This cover closes the outer end of a camera head's tilt drive and carries its keypad, in full view. Origin: tilt axis at the housing's end face; y up, heights outward.

- Housing: 148 mm wide, y −114 to 106. M4 threads at (±44, 65), (±57, −50); M3 at (±40, 95), (±64, −96).
- A turning tube of 60 mm reaches height 19. Its dust seal is 60 × 70 × 7.
- A ring 100 mm across and 4 thick sits at height 15, with eight M3 screws on an 84 mm circle; it holds the seal's collar.
- Inside, an encoder 112 mm across reaches 4.5. Board leads rise about 10 within x ±50, y −100 to −65.
- Keypad: a stick-on crescent below the tube, 53 to 85 mm from the axis, needs a flat face. Its tail passes inward at (14.5, −72).
- Knocks in handling only. 20 a year.

Three things need different depths behind this face, so I let the outside follow them. A 9 mm rim covers the edge, a dome 16 mm high holds seal and ring, and a flat block 17 mm high carries the keypad. A plate 17 mm thick all over would be simpler, but heavier.

At 20 a year I mill it from 6061 plate, the inside first, then the outside with ball mills. It is anodised black.

Under the block a pocket 13 mm deep gives the board's leads room and leaves 4 mm behind the keys. A 118 mm recess, 5 deep, clears the encoder. The seal sits in a 70 mm bore on a shoulder at height 7. The ring drops into a 100.2 mm seat, with 10 mm of metal under it for its threads. The keypad's tail goes through a 12 × 5 mm slot.

The model, in CadQuery:

```python
"""Tilt cover. A flat rim, a dome round the bore and a raised block for the keypad; z = 0 on the housing."""

import math
import cadquery as cq

CLEARANCE = {3: 3.4, 4: 4.5, 5: 5.5, 6: 6.6, 8: 9}
COUNTERBORE = {3: 6.5, 4: 8, 5: 10, 6: 11}
KEYPAD_R = 69
TAIL_AT, TAIL_SLOT = (14.5, -3), (12, 5)  # the keypad's tail leaves between two keys, so that each has metal behind it
TILT_HALF = [(0, -117, 300), (74, -106, 10), (74, -62, 20), (65, -47, 10), (74, -22, 74), (74, 23, 74), (53, 60, 50), (49, 102, 8), (0, 107, 200)]
COVER_BOLTS = [(-44, 65), (44, 65), (-57, -50), (57, -50)]
COVER_SMALL_BOLTS = [(-40, 95), (40, 95), (-64, -96), (64, -96)]
COVER_RIM = 9
COVER_H = 17
RING_SEAT = 15
RING_D = 100
RING_PCD = 84


def rounded(corners, plane="XY"):
    """The outline through corners (x, y) or (x, y, radius). Radii that would overlap shrink until they meet."""
    points, count = [cq.Vector(c[0], c[1]) for c in corners], len(corners)
    sides = [points[(k + 1) % count] - points[k] for k in range(count)]
    ways = [side.normalized() for side in sides]
    turns = [sides[k - 1].getAngle(sides[k]) for k in range(count)]
    backs = [(c[2] if len(c) > 2 else 0) * math.tan(turn / 2) for c, turn in zip(corners, turns)]
    for k in range(count):
        both = backs[k] + backs[(k + 1) % count]
        if both and both > sides[k].Length - 0.05:
            for j in (k, (k + 1) % count):
                backs[j] *= sides[k].Length / both
    ends = [(points[k] - ways[k - 1] * backs[k], points[k] + ways[k] * backs[k]) for k in range(count)]
    outline = cq.Workplane(plane).moveTo(ends[0][0].x, ends[0][0].y)
    for k, (start, end) in enumerate(ends):
        if backs[k] > 1e-6:
            inward = (ways[k] - ways[k - 1]).normalized()
            middle = points[k] + inward * (backs[k] * math.tan(turns[k] / 4))
            outline = outline.threePointArc((middle.x, middle.y), (end.x, end.y))
        following = ends[(k + 1) % count][0]
        if (following - end).Length > 1e-6:
            outline = outline.lineTo(following.x, following.y)
    return outline.close()


def halves(half):
    """A whole outline from the half on +x."""
    return half + [(-c[0], *c[1:]) for c in half if c[0]][::-1]


base = cq.Workplane("XY")
rim = cq.Workplane("XY", origin=(0, 0, COVER_RIM))
seat = cq.Workplane("XY", origin=(0, 0, RING_SEAT))
top = cq.Workplane("XY", origin=(0, 0, COVER_H))

keypad_block = (
    rounded(halves([*TILT_HALF[:3], (62, -42, 8), (20, -28, 8)]))
    .extrude(COVER_H)
    .faces(">Z").edges().fillet(5)
)
dome = rounded(
    [(0, 1), (70.5, 1), (70.5, COVER_RIM), (67.6, COVER_RIM, 6), (58, COVER_H - 1, 12), (0, COVER_H - 1)], "XZ"
).revolve(360, (0, 0), (0, 1))
cover = (
    rounded(halves(TILT_HALF))
    .extrude(COVER_RIM)
    .faces(">Z").edges().fillet(3)
    .union(dome)
)

# the seam where the block meets the rim and the dome
own_edges = cq.Compound.makeCompound(cover.edges().vals() + keypad_block.edges().vals())


def on_seam(edge):
    middle = cq.Vertex.makeVertex(*edge.positionAt(0.5).toTuple())
    return edge.Center().z > COVER_RIM - 3 and middle.distance(own_edges) > 1e-3


cover = cover.union(keypad_block).edges().filter(on_seam).fillet(2.5)

cover = (
    cover
    .copyWorkplane(top).circle((RING_D + 0.2) / 2).cutBlind(RING_SEAT - COVER_H)
    .copyWorkplane(top).cboreHole(64, 70, 10)
    .copyWorkplane(base).circle(118 / 2).cutBlind(5)  # room for the encoder
    .cut(rounded(halves([(20, -70), (20, -50)])).extrude(5))
    .cut(rounded(halves([(52, -102, 7), (52, -62, 7)])).extrude(COVER_H - 4))
)

# ISO 10642 screws
cover = (
    cover
    .copyWorkplane(rim).pushPoints(COVER_BOLTS[:2]).cskHole(CLEARANCE[4], 2.24 * 4, 90)
    .copyWorkplane(top).pushPoints(COVER_BOLTS[2:]).cskHole(CLEARANCE[4], 2.24 * 4, 90)
    .copyWorkplane(top).pushPoints(COVER_SMALL_BOLTS).cboreHole(CLEARANCE[3], COUNTERBORE[3], COVER_H - 5)
    .copyWorkplane(seat).polarArray(RING_PCD / 2, 0, 360, 8).hole(3)
)

# for the keypad's tail
cover = (
    cover
    .copyWorkplane(base)
    .pushPoints([(TAIL_AT[0], TAIL_AT[1] - KEYPAD_R)])
    .slot2D(*TAIL_SLOT, 90)
    .cutBlind(COVER_H)
)

result = cover
```
